- A free-turning guard at the hose end of a pool cleaner. It rolls along walls and steps so that the head doesn't catch.
- Datum: a flat shoulder square to the hose axis, z = 0, hose toward +z. The axis rises at 44° and the datum's centre is 264 mm above the floor.
- It turns on a seat of 45.4 mm, z = 0 to 7. Beyond that it tapers to a 39.6 mm shank, reached at z = 21, with two 42.4 mm beads: one at z = 30.2 to 31.2, the other with its ramp starting at z = 34.6 and its crest at 36.7.
- The hose spigot, 38 mm across, ends at z = 76. The guard must reach a vertical wall before it.
- The head's body ends at z = −37.7. Nothing may stand higher than 400 mm above the floor.
- Fitted and removed by hand, without tools; light knocks; chlorine and sun.
- 40,000 a year.

A wheel of 281 mm, with its rim starting 14.5 mm below the shoulder, reaches about 20 mm further toward a wall than the spigot's tip. Its top stays near 357 mm above the floor. Three spokes carry the rim, domed and ribbed so that a 3 mm wall is stiff enough to handle.

The hub's bore is 46.4 mm, loose on the seat. Its upper 16.5 mm is slotted into twelve fingers that end in a 41.1 mm lip. The lip rests between the two beads, and each finger bends 0.65 mm to pass one. With 2.6 mm of thickness the strain is about 1.5 × 2.6 × 0.65 / 16.5² = 0.9%. Polypropylene takes that repeatedly, and it is light and cheap. It must be a UV-stabilised grade: plain polypropylene turns brittle in the sun, and the fingers would crack.

The 11 mm rim is hollowed from below to keep its wall even. Everything draws along the axis, slots included, so a two-plate mould parted along the spokes' dome makes it without slides.

The part in CadQuery (millimetres):

```python
"""Bumper ring. Origin at the hub's lower end."""

import cadquery as cq

DRAFT = 0.6
RING_D, RIM_W, RIM_Z, RIM_H = 281, 11, -14.5, 6.5
HUB_D, HUB_TOP_D, HUB_BORE, HUB_H, HUB_LIP_D = 52, 49.8, 46.4, 35, 41.1
HUB_FINGERS, HUB_SLOT, HUB_BLEND, PLATE_D, PLATE_Z, PLATE_T = 12, 1.5, 2, 72, 16, 3
DOME = [(20, PLATE_Z), (50, 14.6), (74, 10.6), (90, 6.2), (106, 0.4), (120, -5.2), (134, -10.6)]
SPOKES = 3
SPOKE = [(20, -15), (70, -9), (88, 15), (132, 18), (128, 32), (77, 32), (63, 12), (20, 15)]
SPOKE_RIB, SPOKE_RIB_Z, SPOKE_FILLET = [(25, 0), (68, 1), (82, 23), (96, 23.5)], 4, 12


def shifted(points, by, closed=False):
    """A polygon's corners, moved to the left of its sides by one distance."""
    corners = [cq.Vector(x, y) for x, y in points]
    if closed:
        ring = [corners[-1], *corners, corners[0]]
    else:
        ring = [corners[0] * 2 - corners[1], *corners, corners[-1] * 2 - corners[-2]]
    moved = []
    for a, p, b in zip(ring, corners, ring[2:]):
        u, v = (p - a).normalized(), (b - p).normalized()
        d = by / (1 + u.dot(v))
        moved.append((p.x - (u.y + v.y) * d, p.y + (u.x + v.x) * d))
    return moved


def tapered(points, low, high, grow):
    """A prism over an anticlockwise polygon that is wider by grow all round at its high end."""
    wires = [
        cq.Wire.makePolygon([cq.Vector(x, y, z) for x, y in shifted(points, -by, True)], close=True)
        for z, by in ((low, 0), (high, grow))
    ]
    return cq.Workplane(obj=cq.Solid.makeLoft(wires, True))


def arc_middle(start, end, tangent):
    """The middle of the arc that leaves start along tangent and stops at end."""
    start, chord, t = cq.Vector(*start), cq.Vector(*end) - cq.Vector(*start), cq.Vector(*tangent).normalized()
    c = chord.normalized()
    middle = start + (t + c) * (chord.Length / (2 * (1 + t.dot(c))))
    return middle.x, middle.y


def hub_bore():
    return [(HUB_BORE / 2 + 0.6, 0), (HUB_BORE / 2, 0.8), (HUB_BORE / 2 - 0.5, HUB_H - 5.5), (HUB_LIP_D / 2 + 0.05, HUB_H - 2), (HUB_LIP_D / 2, HUB_H)]


def under_dome(drop):
    """All that lies under the spokes' top face, lowered by drop."""
    return (
        cq.Workplane("XZ")
        .spline([(r, z - drop) for r, z in DOME])
        .lineTo(DOME[-1][0], RIM_Z - 5)
        .lineTo(DOME[0][0], RIM_Z - 5)
        .close()
        .revolve(360, (0, 0, 0), (0, 1, 0))
    )


def around(body, tool):
    """The body with the tool added at every spoke."""
    for i in range(SPOKES):
        body = body.union(tool.rotate((0, 0, 0), (0, 0, 1), i * 360 / SPOKES))
    return body


outer, inner = RING_D / 2, RING_D / 2 - RIM_W

# Plate and spokes
base = cq.Workplane("XY", origin=(0, 0, RIM_Z))
wheel = base.circle(inner + 2.5).circle(inner + 0.8).extrude(HUB_H)
wheel = wheel.union(base.circle(PLATE_D / 2).extrude(HUB_H))
wheel = around(wheel, base.polyline(SPOKE).close().extrude(HUB_H))
wheel = wheel.intersect(base.circle(inner + 2).extrude(HUB_H))
# The circles' seams lie at y = 0, the spokes' corners do not
wheel = wheel.edges("|Z").filter(lambda e: abs(e.Center().y) > 1).fillet(SPOKE_FILLET)
part = wheel.intersect(under_dome(0)).cut(under_dome(PLATE_T))

rib = tapered([*shifted(SPOKE_RIB, -0.8), *reversed(shifted(SPOKE_RIB, 0.8))], SPOKE_RIB_Z, PLATE_Z, 0.15)
part = around(part, rib.intersect(under_dome(PLATE_T / 2)))

# Rim
rim = (
    cq.Workplane("XZ")
    .spline(
        [(inner, RIM_Z + 3.8), (inner + 3.6, RIM_Z + RIM_H), (outer - 2.6, RIM_Z + 5), (outer, RIM_Z)],
        tangents=[(0.05, 1), (0.05, -1)],
    )
    .lineTo(outer - 2.6, RIM_Z)
    .spline(
        [(outer - 2.6, RIM_Z), (inner + 4.8, RIM_Z + 4.2), (inner + 2.8, RIM_Z)],
        tangents=[(-0.1, 1), (-0.1, -1)],
    )
    .lineTo(inner + 0.3, RIM_Z)
    .close()
    .revolve(360, (0, 0, 0), (0, 1, 0))
)

# Hub
fingers = HUB_D / 2 - 0.5
blend = (fingers, PLATE_Z + HUB_BLEND), (fingers + HUB_BLEND, PLATE_Z - 0.4)
hub = (
    cq.Workplane("XZ")
    .moveTo(*blend[1])
    .threePointArc(arc_middle(*blend, (0.04, -1)), blend[0])
    .lineTo(HUB_TOP_D / 2, HUB_H - 2)
    .tangentArcPoint((HUB_TOP_D / 2 - 2, HUB_H), relative=False)
    .lineTo(0, HUB_H)
    .lineTo(0, 0)
    .lineTo(HUB_D / 2 - 0.3, 0)
    .lineTo(HUB_D / 2, PLATE_Z - 1.5)
    .close()
    .revolve(360, (0, 0, 0), (0, 1, 0))
)
bore = cq.Workplane("XZ").polyline([(0, 0), *hub_bore(), (0, HUB_H)]).close().revolve(360, (0, 0, 0), (0, 1, 0))
slots = (
    cq.Workplane("XY", origin=(0, 0, PLATE_Z + 2.5))
    .polarArray(HUB_BORE / 2, 8, 360, HUB_FINGERS)
    .rect(9, HUB_SLOT)
    .extrude(HUB_H, taper=-DRAFT)
)

result = part.union(rim).union(hub).cut(bore).cut(slots)
```
